Two equal posts carry a lidar above a field robot. Design one; heights count from its foot.

- It stands on a level bar whose top is 1,062 mm above the ground. Its twin is 84 mm to the side, centre to centre.
- A crosspiece 20 mm high joins the two, from 37 to 57 mm up.
- The lidar's plate lies on both tops. The middle of its window is 41 mm above them.
- The lidar must see down to 4° below level over handles that reach 1,175 mm above the ground, 1,434 mm away.
- Lidar and plate weigh about 1 kg; allow three times that for bumps.
- Small accessories are bolted on with M5 at heights in steps of 20 mm.
- Outdoors; 40 a year.

The view sets the height. Looking 4° down over the handles needs the window at 1,275 mm or more, hence a post of at least 172 mm. At 202 mm the window is at 1,305 mm and sees down to about 5°.

Strength hardly matters: 30 N at the lidar stresses the two posts by less than 10 MPa. A 20 × 20 × 2 tube in 6063 is chosen for its flat faces and a wall that welds well. It is sawn square, drilled in a jig, notched at the foot and coated after welding.

Nine 5.5 mm holes, 20 mm apart, run through both walls toward the twin post, from 27 to 187 mm up. The row sits 6 mm above the post's middle, because a centred one would lose two of its nine heights. Its second hole, at 41 mm, would be covered by the crosspiece. Its third, at 61 mm, would have its edge only 1.25 mm above the crosspiece, where the weld runs, and an M5 nut, 8 mm across flats, would sit on that weld. In the raised row the third hole, at 67 mm, is free, its edge 7.25 mm above the crosspiece. The second, at 47 mm, lies in the middle of the crosspiece, which covers its inner end, so it takes no through bolt. The row thus misses one of its nine heights: in steps of 20 mm it can't pass a crosspiece 20 mm high without losing one. I leave the second hole in, to keep one even row.

Rain enters by the holes, and the bar closes the foot, so without a drain water would stand 24 mm deep below the lowest hole. A notch 5 mm wide and 5 mm high in the foot's edge lets it out. It is cut in one of the two walls that have no other holes, and the weld must stop on either side of it. It also marks the foot, since the row is not the same from either end. The crosspiece is a tube too, and the second hole opens into it 5 mm above its floor, so I ask its designer for a 5 mm drain hole in its underside.

The part in FreeCAD (millimetres):

```python
"""Mast post. It lies along X with its middle at the origin: the foot is at x = -101, and the twin post is to the side along Y."""

import FreeCAD as App
import Part
from FreeCAD import Vector

CLEAR = {3: 3.4, 4: 4.5, 5: 5.5, 6: 6.6, 8: 9}  # clearance holes; a hole at the screw's own size is tapped
TUBE_WALL = 2
MAST = 20
MAST_H = 202
MAST_HOLES = 9
MAST_PITCH = 20
MAST_RAISE = 6  # lifts the row of holes, so that the third clears the crosspiece's weld
MAST_DRAIN = 5  # width and height of the notch in the foot; the weld stops on either side of it
Y = Vector(0, 1, 0)


def rods(points, way, d, length):
    return [Part.makeCylinder(d / 2, length, Vector(*p), way) for p in points]


def drill(shape, points, way, d, depth):
    return shape.cut(rods(points, way, d, depth))


def rounded_bar(w, h, length, r):
    bar = Part.makeBox(length, w, h, Vector(-length / 2, -w / 2, -h / 2))
    return bar.makeFillet(r, [e for e in bar.Edges if e.BoundBox.XLength > length / 2])


def tube(w, h, length, wall=TUBE_WALL):
    """A length of hollow section along X, w along Y."""
    outer = rounded_bar(w, h, length, 2 * wall)
    inner = rounded_bar(w - 2 * wall, h - 2 * wall, length + 2 * w, wall)
    return outer.cut(inner)


post = tube(MAST, MAST, MAST_H)
post = drill(post, [((k - (MAST_HOLES - 1) / 2) * MAST_PITCH + MAST_RAISE, -MAST / 2, 0) for k in range(MAST_HOLES)], Y, CLEAR[5], MAST)
# drain, through one wall only
post = post.cut(Part.makeBox(2 * MAST_DRAIN, MAST_DRAIN, MAST_DRAIN,
                             Vector(-MAST_H / 2 - MAST_DRAIN, -MAST_DRAIN / 2, -MAST / 2 - MAST_DRAIN / 2)))

result = post
Part.show(result)
```
